This is a narrow trim plate on a robot's chest, filling the slit between breastbone, collar plate and breast plate, with no fastener visible from the front; five are made a year. From the chest's bending axis (x left, y back, z up), the breastbone's edge is at x = 22, the breast plate's upper edge runs through x, z = (24, 117), (52, 120) and (73, 139), and the collar plate's lower edge lies above z = 134. The carrier behind is a curved shell, at y = -88 near the slit's inner end, with two round 6.4 mm pockets whose floors, 3 mm thick and drilled for 2.9 mm tapping screws from behind, face forward at (33, -77, 125.5) and (46, -76, 127.5).

The screws must come from behind, so the plate needs something for them to bite into. Two 6 mm bosses run back into the carrier's pockets and rest on their floors. Each has a 2.3 mm pilot hole 8 mm deep. A 9.5 mm tapping screw passes the 3 mm floor and has 6.5 mm left to form its thread in the nylon.

The visible part is 2.5 mm thick and follows the carrier's curve 0.6 mm in front of it. It therefore seats on the bosses and doesn't rock on the curved shell. Its outline starts at x = 25, 3 mm from the breastbone, about 12 mm high, and tapers to about 6 mm at its upper outer end. Gaps of 2 to 3 mm remain to the plates above and below at the inner end.

Curved face and bosses print together in PA12 powder, and the plate is then painted.

CAD program (CadQuery, mm):

```python
"""Left sliver plate."""

import math
import cadquery as cq

WALL = 2.5  # printed plates


def between(rows, z):
    """The row at z, on curves that pass through the given rows and never overshoot them."""
    k = max(0, min(len(rows) - 2, sum(row[0] <= z for row in rows) - 1))
    step = rows[k + 1][0] - rows[k][0]
    t = (z - rows[k][0]) / step

    def slope(j, i):
        rates = [(rows[m + 1][i] - rows[m][i]) / (rows[m + 1][0] - rows[m][0]) for m in (j - 1, j) if 0 <= m < len(rows) - 1]
        p, q = rates[0], rates[-1]
        return 2 * p * q / (p + q) if p * q > 0 else 0

    return [(1 + 2 * t) * (1 - t) ** 2 * rows[k][i] + t * (1 - t) ** 2 * step * slope(k, i) + t * t * (3 - 2 * t) * rows[k + 1][i] + t * t * (t - 1) * step * slope(k + 1, i)
            for i in range(1, len(rows[0]))]


def limits(rows, z, inset):
    """The row at z, drawn in all round."""
    *sides, n = between(rows, z)
    below, above = between(rows, z - 0.5), between(rows, z + 0.5)
    return *[v + way * inset * min(math.hypot(1, b - a), 3) for v, way, a, b in zip(sides, (1, -1, 1, -1), below, above)], n


def section(rows, z, inset=0, count=20):
    """The outline at z through rows (z, x0, x1, y0, y1, n); n is 2 for an ellipse and 4 for a full section."""
    x0, x1, y0, y1, n = limits(rows, z, inset)
    points = []
    for k in range(count):
        t = 2 * math.pi * k / count
        u, v = math.sin(t), math.cos(t)
        r = (abs(u) ** n + abs(v) ** n) ** (-1 / n)
        points.append(cq.Vector((x0 + x1) / 2 + (x1 - x0) / 2 * r * u, (y0 + y1) / 2 + (y1 - y0) / 2 * r * v, z))
    return cq.Wire.assembleEdges([cq.Edge.makeSpline(points, periodic=True, parameters=list(range(count + 1)))])


def body(rows, inset=0, count=20, steps=12):
    """A smooth solid through rows. With an inset it is the room inside, which runs out at both ends."""
    low, high = rows[0][0] - 0.2 * inset, rows[-1][0] + 0.2 * inset
    return cq.Workplane(obj=cq.Solid.makeLoft([section(rows, low + (high - low) * k / steps, inset, count) for k in range(steps + 1)]))


def round_rows(*rows):
    """Rows that are symmetric about x = 0, from (z, half width, y0, y1, n)."""
    return tuple((z, -half, half, y0, y1, n) for z, half, y0, y1, n in rows)


POST_BORE = 6.4
POST_REACH = 130
TORSO = round_rows((-40, 70, -72, 72, 3), (0, 92, -80, 88, 3), (45, 104, -86, 92, 3.2), (85, 110, -89, 93, 3.2), (125, 105, -88, 91, 3.4),
                   (175, 106, -84, 86, 3.6), (205, 106, -75, 78, 3.8), (226, 102, -64, 68, 3.8))
PLATE_LIFT, BOSS_DEPTH, PILOT_D = 0.6, 10, 2.3
SLIVER_BOSSES = [(33, 125.5), (46, 127.5)]


def boss_seat(x, z):
    """Where a chest plate's boss rests in the carrier."""
    _, half, y0, y1, n = between(TORSO, z)
    y = round((y0 + y1) / 2 - (y1 - y0) / 2 * (1 - abs(x / half) ** n) ** (1 / n)) + BOSS_DEPTH
    return cq.Workplane("XZ", origin=(x, y, z))


def chest_plate(edge, bosses):
    """A plate that is screwed to the carrier from behind, so that no screw shows."""
    # The edge has corners (x, z, radius)
    shell = cq.Workplane("XZ", origin=(0, -20, 0)).polyline([(x, z) for x, z, _ in edge]).close().extrude(120)
    for x, z, radius in edge:
        shell = shell.edges("|Y").edges(cq.selectors.NearestToPointSelector((x, -80, z))).fillet(radius)
    shell = shell.intersect(body(TORSO, -PLATE_LIFT - WALL, 32))

    room = body(TORSO, -PLATE_LIFT, 32)
    for x, z in bosses:
        room = room.cut(boss_seat(x, z).circle((POST_BORE - 0.4) / 2).extrude(POST_REACH))
    shell = shell.cut(room)

    for x, z in bosses:
        shell = shell.cut(boss_seat(x, z).circle(PILOT_D / 2).extrude(8))
    return shell


result = chest_plate([(69, 147, 1), (71, 141, 1), (51, 123, 12), (26, 119.5, 2), (25, 131.5, 2), (49, 133, 20)], SLIVER_BOSSES)
```
